Close the wiring room under the base of a magnetically levitated vacuum pump, gas-tight but removable for service. The room opens as a 110 mm bore in the base's flat underside. Measured down from that face, an axial sensor in the middle ends at 10.9 mm and its lead needs 5 mm more to turn, while 6 mm cable bundles come down beside the bore's wall and bend inward; outside, pipe clips leave a 148 mm circle free and the bench is 32 mm down. Inside is dry nitrogen near 1 mbar, which traces of chlorine compounds can enter if the purge stops, and outside is room air; 500 are needed a year.

The cover must hold off the atmosphere and still make room below the base for sensor and cables. So it is a dish, turned from 6061-T6 and nickel plated against the chlorine.

- Depth: 16 mm inside leaves 5.1 mm under the sensor. The outside, 20 mm down, stays 12 mm off the bench.
- Floor: 4 mm thick. As a clamped disc it sees 0.75 × 0.1 MPa × (52/4)² = 13 MPa, far below yield.
- Seal: air presses the cover on with 0.1 MPa × π × (59 mm)² = 1.1 kN, so six M5 screws only have to close the O-ring. Its groove is 2.3 mm deep for 3 mm cord, a 23% squeeze with metal touching metal.
- Rim: 146 mm across, 1 mm inside the clips. A 109.8 mm spigot centres it in the bore.
- Cables: the spigot's inner edge has a 1.5 mm chamfer, so the bundles don't bend over a sharp corner.

The part in CadQuery (millimetres):

```python
"""Bottom cover."""

import cadquery as cq

EDGE = 0.5
CLEAR = {3: 3.4, 4: 4.5, 5: 5.5, 6: 6.6, 10: 12}
GLAND = {1.5: (2.1, 1.15), 2: (2.7, 1.5), 3: (4, 2.3), 4: (5, 3)}  # O-ring cord: width and depth of its groove
BOTTOM_SEAL = (115, 3)
ROOM_R = 55
OUTLET_AZIMUTH = 22.5
BOTTOM_R, BOTTOM_T, DISH_H, DISH_T = 73, 6, 20, 4
BOTTOM_SCREWS = (67, 6, OUTLET_AZIMUTH + 30)  # a circle of holes: radius, count, start
WIRE_EDGE = 1.5


def gland(body, seal):
    """Cuts the face groove of an O-ring."""
    width, depth = GLAND[seal[1]]
    groove = (
        cq.Workplane("XY")
        .circle((sum(seal) + width) / 2)
        .circle((sum(seal) - width) / 2)
        .extrude(-depth)
    )
    return body.cut(groove)


def bottom_section():
    inside = ROOM_R - 3
    outside = inside + DISH_T
    spigot = ROOM_R - 0.1
    floor = DISH_T - DISH_H
    return (
        cq.Workplane("XZ")
        .moveTo(0, -DISH_H)
        .lineTo(outside - 2, -DISH_H)
        .lineTo(outside, -DISH_H + 2)
        .lineTo(outside, -BOTTOM_T)
        .lineTo(BOTTOM_R - EDGE, -BOTTOM_T)
        .lineTo(BOTTOM_R, -BOTTOM_T + EDGE)
        .lineTo(BOTTOM_R, 0)
        .lineTo(spigot, 0)
        .lineTo(spigot, 2 - EDGE)
        .lineTo(spigot - EDGE, 2)
        .lineTo(inside + WIRE_EDGE, 2)
        .lineTo(inside, 2 - WIRE_EDGE)
        .lineTo(inside, floor + 2)
        .tangentArcPoint((inside - 2, floor), relative=False)
        .lineTo(0, floor)
        .close()
    )


cover = bottom_section().revolve(360, (0, 0, 0), (0, 1, 0))
cover = gland(cover, BOTTOM_SEAL)

radius, count, start = BOTTOM_SCREWS
screws = (
    cq.Workplane("XY")
    .polarArray(radius, start, 360, count)
    .circle(CLEAR[5] / 2)
    .extrude(-BOTTOM_T)
)
cover = cover.cut(screws)

result = cover
```
